- Guides a flat lead out of a small plastic case, closes the opening against dust and keeps pulls on the lead away from its solder joints.
- Datum: outside of the case wall, at the middle of the opening.
- Wall: 1.3 mm thick. Opening: 7 wide, 3.4 high, open at the top until a second shell closes it.
- Lead: three round cores side by side, 1.7 mm each, 5.1 x 1.7 together, PVC covered. It is threaded through before the grommet is seated.
- Users bend the lead sharply where it leaves the case.
- Up to 10 mm may stand out from the wall; inside, up to 3 mm is free behind its outer face.
- 0 to 40 °C, indoors.
- 200,000 a year.

Sealing, gripping and bending all call for rubber, and NBR moulds well in this size.

- The grip comes from squeeze. The neck is 0.15 mm a side larger than the opening, and the slot for the lead is 0.1 mm a side smaller than the ribbon. Above and below the lead, 1.1 mm of rubber is pressed into 0.85 mm, which is 23%.
- Flanges on both sides of the wall, 0.9 mm thick and 0.8 mm wider all round than the opening, stop the grommet from being pulled out or pushed in. The neck between them is 1.4 mm long for the 1.3 mm wall, so it drops in easily.
- A nose 5 mm long spreads the bend of the lead. It tapers by 0.2 mm a side, so it gets softer toward its end.
- The slot runs straight through at one size, so a single side core forms it.

The part in FreeCAD (millimetres):

```python
"""Grommet. As moulded, before notch and lead squeeze it. Its origin lies on the outside of the wall, and its nose points to -x."""

import math
import FreeCAD as App
import Part
from FreeCAD import Vector

WALL = 1.3
NOTCH_W, NOTCH_H = 7, 3.4  # for the grommet
CORE_D = 1.7
GROMMET_NOSE, GROMMET_TAPER = 5, 0.2
GROMMET_FLANGE, GROMMET_RIM = 0.9, 0.8
NECK_SQUEEZE, LEAD_SQUEEZE = 0.15, 0.1  # a side: the rubber between notch and lead is squeezed by 23%


def rounded_rectangle(x, width, height, radius):
    """Wire across the x axis, centred on it, with its width along y."""
    y, z = width / 2 - radius, height / 2 - radius
    corners = []
    for i, (cy, cz) in enumerate(((y, z), (-y, z), (-y, -z), (y, -z))):
        angles = [math.radians(90 * i + a) for a in (0, 45, 90)]
        corners.append([Vector(x, cy + radius * math.cos(a), cz + radius * math.sin(a)) for a in angles])
    edges = []
    for i, points in enumerate(corners):
        edges.append(Part.Arc(*points).toShape())
        edges.append(Part.LineSegment(points[2], corners[(i + 1) % 4][0]).toShape())
    return Part.Wire(edges)


def lead_way(x):
    """The ribbon's way through the grommet, which grips it."""
    y, r = CORE_D, CORE_D / 2 - LEAD_SQUEEZE
    return Part.Face(Part.Wire([
        Part.LineSegment(Vector(x, -y, -r), Vector(x, y, -r)).toShape(),
        Part.Arc(Vector(x, y, -r), Vector(x, y + r, 0), Vector(x, y, r)).toShape(),
        Part.LineSegment(Vector(x, y, r), Vector(x, -y, r)).toShape(),
        Part.Arc(Vector(x, -y, r), Vector(x, -y - r, 0), Vector(x, -y, -r)).toShape(),
    ]))


neck = WALL + 0.1
parts = []
for x, length in ((-GROMMET_FLANGE, GROMMET_FLANGE), (neck, GROMMET_FLANGE)):
    flange = rounded_rectangle(x, NOTCH_W + 2 * GROMMET_RIM, NOTCH_H + 2 * GROMMET_RIM, 0.6)
    parts.append(Part.Face(flange).extrude(Vector(length, 0, 0)))
profile = rounded_rectangle(0, NOTCH_W + 2 * NECK_SQUEEZE, NOTCH_H + 2 * NECK_SQUEEZE, 0.3)
parts.append(Part.Face(profile).extrude(Vector(neck, 0, 0)))
nose = Part.makeLoft([
    rounded_rectangle(-GROMMET_FLANGE - GROMMET_NOSE, NOTCH_W - GROMMET_TAPER, NOTCH_H - GROMMET_TAPER, 0.6 - GROMMET_TAPER),
    rounded_rectangle(-GROMMET_FLANGE, NOTCH_W + GROMMET_TAPER, NOTCH_H + GROMMET_TAPER, 0.6),
], True, True)
parts.append(nose)
grommet = parts[0].multiFuse(parts[1:]).removeSplitter()
lead = lead_way(neck + GROMMET_FLANGE).extrude(Vector(-neck - 2 * GROMMET_FLANGE - GROMMET_NOSE, 0, 0))

result = grommet.cut(lead).removeSplitter()
Part.show(result)
```
